The front edge of a sweeper cab's plastic roof needs four small supports on the cross tube above the windscreen. The tube is 40 mm square. Taking the top edge of its upright rear face as datum, the screw point on the roof's underside lies 27 mm forward and 82 mm up, and the roof there slopes down toward the front at 16°. An M8 screw comes in from above, square to the roof, and nobody can reach behind it with a spanner. Shaking and wind load each support with up to 50 N in any direction. The machine lives outdoors; 800 pieces a year.

A strip with one bend reaches from the tube to the roof. It is laser-cut from 3 mm S235, 30 mm wide, and bent through 106° so that its top leg lies parallel to the sloping skin.

The upright leg is welded flat on the tube's rear face, over 32 mm of height. The top leg runs forward over the tube, about 47 mm long, with an 11 mm hole for a blind M8 rivet nut, which answers the missing access. Three millimetres is also the thinnest sheet that nut grips.

Pushed fore or aft with 50 N, the leg bends over the 82 mm above the tube: 4,100 / 45 = 91 MPa, below half the yield of S235.

The top face stops 0.3 mm short of the skin, so the screws draw the roof down and paint or weld pull doesn't lift it.

CAD program (CadQuery, mm):

```python
"""Roof tab, drawn where it sits in the machine: -y is forward, z is up, and the top edge of the tube's rear face lies at y = -740, z = 1785."""

import math
import cadquery as cq

SKIN = 4  # wall of the formed covers
RIVET_NUT = {6: (9, 13.7, 6.5), 8: (11, 15.4, 8)}  # hole, depth once set, length of thread
NUT_HOLE = {d: size[0] for d, size in RIVET_NUT.items()}

ROOF_TOP = 2020
ROOF_CREST_Y = 300
ROOF_R = 3900
HEADER = (-760, 1765)
TAB_Y = -768


def on_roof(x, y, drop=0):
    """A plane so far under the roof's top, looking out of it."""
    radius = ROOF_R - drop
    rise = math.sqrt(radius**2 - (y - ROOF_CREST_Y) ** 2)
    return cq.Plane(
        origin=(x, y, ROOF_TOP - ROOF_R + rise),
        xDir=(1, 0, 0),
        normal=(0, y - ROOF_CREST_Y, rise),
    )


def make_roof_tab():
    thickness, radius = 3, 3
    roof, back = on_roof(0, TAB_Y), HEADER[0] + 23
    seat = cq.Plane(
        origin=roof.toWorldCoords((0, 0, -SKIN - 0.3)), xDir=(1, 0, 0), normal=roof.zDir
    )
    tip = seat.toWorldCoords((0, -16, 0))
    tip_under = seat.toWorldCoords((0, -16, -thickness))
    slope = seat.yDir

    # corners of the bend, outside and inside
    bottom = HEADER[1] - 12
    front = back - thickness
    outer_z = tip.z + (back - tip.y) * slope.z / slope.y
    inner_z = outer_z - thickness * (1 + slope.z) / slope.y

    tab = (
        cq.Workplane("YZ", origin=(-15, 0, 0))
        .polyline(
            [
                (back, bottom),
                (back, outer_z),
                (tip.y, tip.z),
                (tip_under.y, tip_under.z),
                (front, inner_z),
                (front, bottom),
            ]
        )
        .close()
        .extrude(30)
    )
    tab = tab.edges(cq.selectors.NearestToPointSelector((0, back, outer_z))).fillet(radius + thickness)
    tab = tab.edges(cq.selectors.NearestToPointSelector((0, front, inner_z))).fillet(radius)

    nut_hole = cq.Workplane(seat).circle(NUT_HOLE[8] / 2).extrude(6, both=True)
    return tab.cut(nut_hole)


result = make_roof_tab()
```
